Design the holder for one of the two crank bearings of a motorised leg cycle. Forty are needed a year, and the same piece serves left and right.

Distances run outward from the outer face of the 5 mm aluminium cheek that carries it.

- Cheek: 52 mm bore, with four M5 threads on a 44 mm square round it.
- Bearing: 20 x 42 x 12 mm, from 2 to 14 mm out. A 0.5 mm shim lies outside it, and the holder must stop both from moving outward.
- On one side, a gear hub of 41 mm diameter reaches to 1 mm out. During assembly it must stand centred in the holder.
- A crank hub of 32 mm diameter turns on the same axis and reaches in to 16 mm. The crank's arm passes 25 mm out.
- The frame's side plate leaves a round opening of 78 mm.
- Radial load: 1.1 kN at the bearing.

The bearing seat must be true to the spigot that locates it, so both are turned in one chucking, from 6061-T6. The flange is then milled to a 56 mm square, its corners left at 75 mm diameter to pass the 78 mm opening.

The spigot is 4 mm long and 0.03 mm under the cheek's bore. The 41.98 mm bearing seat grips the outer ring and runs right through the spigot, so the 41 mm gear hub stands centred in its inner end. The seat stops 14.5 mm out, against the shim.

A lip closes the outer end to 34 mm. It holds the bearing endwise and leaves 1 mm all round the crank hub. The boss ends 20 mm out, 5 mm short of the crank arm. Its 3 mm wall is ample: 1.1 kN over 42 x 12 mm presses on the seat with 2.2 MPa, which pulls the wall with 2.2 x 42 / (2 x 3) = 15 MPa. The 0.02 mm press fit adds up to 0.02 / 42 x 69 000 = 33 MPa, and 6061-T6 yields at 240 MPa.

The flange is 8 mm thick, with counterbores 5 mm deep that sink the M5 heads flush.

The part in OpenSCAD (millimetres):

```openscad
// Bearing housing. The flange's seat lies on z = 0.

$fn = 192;
eps = 0.01;

SIDES = [-1, 1];
CLEAR = 5.5;  // ISO 273 clearance hole, M5
LEAD_IN = 0.5;
PRESS = 0.02;  // N7 seat of the bearing's outer ring
HALF_GAP = 40;
HOUSING = 56;
HOUSING_T = 8;
HOUSING_CORNERS = 75;
HOUSING_SCREWS = 44;
HOUSING_CBORE = [9, 5];  // diameter, depth
BOSS_D = 48;
BOSS_H = 20;
SPIGOT_D = 52;
SPIGOT_L = 4;
SPIGOT_PLAY = 0.03;
LIP_BORE = 34;
MAIN_BEARING = [20, 27, 42, 12];  // 6004: bore, inner ring, outside, width
MAIN_BEARING_Y = 42;
SHIM = 0.5;  // DIN 988, picked from 0.1 to 1 by depth gauge, to the mounting distances marked on the gears
BEARING_SEAT = MAIN_BEARING_Y + MAIN_BEARING[3];

HOUSING_SEAT = BEARING_SEAT + SHIM - HALF_GAP;

// A solid of revolution about z, from [diameter, z] points.
module turned(profile) {
    rotate_extrude()
        polygon([for (p = profile) [p[0] / 2, p[1]]]);
}

spigot = SPIGOT_D - SPIGOT_PLAY;
bore = MAIN_BEARING[2] - PRESS;
c = LEAD_IN;

module blank() {
    turned([
        [bore + 2 * c, -SPIGOT_L],
        [spigot - 2 * c, -SPIGOT_L],
        [spigot, c - SPIGOT_L],
        [spigot, 0],
        [HOUSING_CORNERS, 0],
        [HOUSING_CORNERS, HOUSING_T],
        [BOSS_D, HOUSING_T],
        [BOSS_D, BOSS_H - 1],
        [BOSS_D - 2, BOSS_H],
        [LIP_BORE, BOSS_H],
        [LIP_BORE, HOUSING_SEAT],
        [bore, HOUSING_SEAT],
        [bore, c - SPIGOT_L]
    ]);
}

// A counterbored through hole in the flange, its head side up.
module screw_hole() {
    translate([0, 0, -eps])
        cylinder(d = CLEAR, h = HOUSING_T + 2 * eps);
    translate([0, 0, HOUSING_T - HOUSING_CBORE[1]])
        cylinder(d = HOUSING_CBORE[0], h = HOUSING_CBORE[1] + eps);
}

module housing() {
    difference() {
        intersection() {
            blank();
            cube([HOUSING, HOUSING, 2 * BOSS_H + 2 * eps], center = true);
        }
        for (a = SIDES, b = SIDES)
            translate([a * HOUSING_SCREWS / 2, b * HOUSING_SCREWS / 2, 0])
                screw_hole();
    }
}

housing();
```
